Background: a sprung steel locking pin slides in a plastic housing that is loaded from behind. Once pin and spring are in, something must close the hole and guide the pin's tail.
- Datum: the spring's seat, x toward the open end.
- Tail: 5 mm, sliding 9 mm; up to 155 N across it under load.
- Spring: 6.3 mm inside, 7.4 mm outside, pushing with 3 to 8 N at x = 0.
- Housing: a 9 mm bore from about x = 2.5 to 4; in front of that, a room 9.6 mm wide, with a shoulder at x = 0 that leaves 8.1 mm.
- A forked key, 1.4 mm thick, comes in from below at x = 1.1 to 2.5 and must lock the part in place.
- It must stay put by itself until the key is in.
- Dust, water, no grease. 12,000 a year.

A steel tail sliding dry in grit suggests acetal, and 155 N on 5 x 4 mm is under 8 MPa. The bore is 5.2 mm, 0.2 mm over the tail.

The outside is a spool. At the front, a flange 8.8 mm across and 1.1 mm thick gives the spring a full seat and comes up to the housing's shoulder. At the rear, a 9.08 mm rim is a light press in the 9 mm bore, enough to resist the spring while the latch is still in the hand. Between them a 6.8 mm neck, 1.6 mm wide, takes the 1.4 mm key with 0.2 mm to spare; from then on the key holds the spring's push and not the press fit.

It is injection moulded, parted along its axis, because the neck is an undercut for any other pull. A side core forms the bore. The gate lies on the outer end face, which touches nothing.

CAD program (build123d, mm):

```python
"""Guide bush. Seats the pin's spring, carries its tail and closes the housing; x runs from the spring's seat."""

from build123d import *

BACK_BORE_D = 9  # passes the pin's collar and spring, and seats the guide bush
TAIL_D = 5
PIN_PLAY = 0.2  # on the diameter
BUSH_LENGTH, BUSH_GRIP, BUSH_FLANGE_D, BUSH_FLANGE, BUSH_NECK_D, BUSH_NECK = 4, 0.08, 8.8, 1.1, 6.8, 1.6

bore, neck, rim = (TAIL_D + PIN_PLAY) / 2, BUSH_NECK_D / 2, (BACK_BORE_D + BUSH_GRIP) / 2
with BuildPart() as bush:
    with BuildSketch():
        Polygon((0, bore), (BUSH_LENGTH, bore), (BUSH_LENGTH, rim), (BUSH_FLANGE + BUSH_NECK, rim), (BUSH_FLANGE + BUSH_NECK, neck),
                (BUSH_FLANGE, neck), (BUSH_FLANGE, BUSH_FLANGE_D / 2), (0, BUSH_FLANGE_D / 2), align=None)
    revolve(axis=Axis.X)

result = bush.part
```
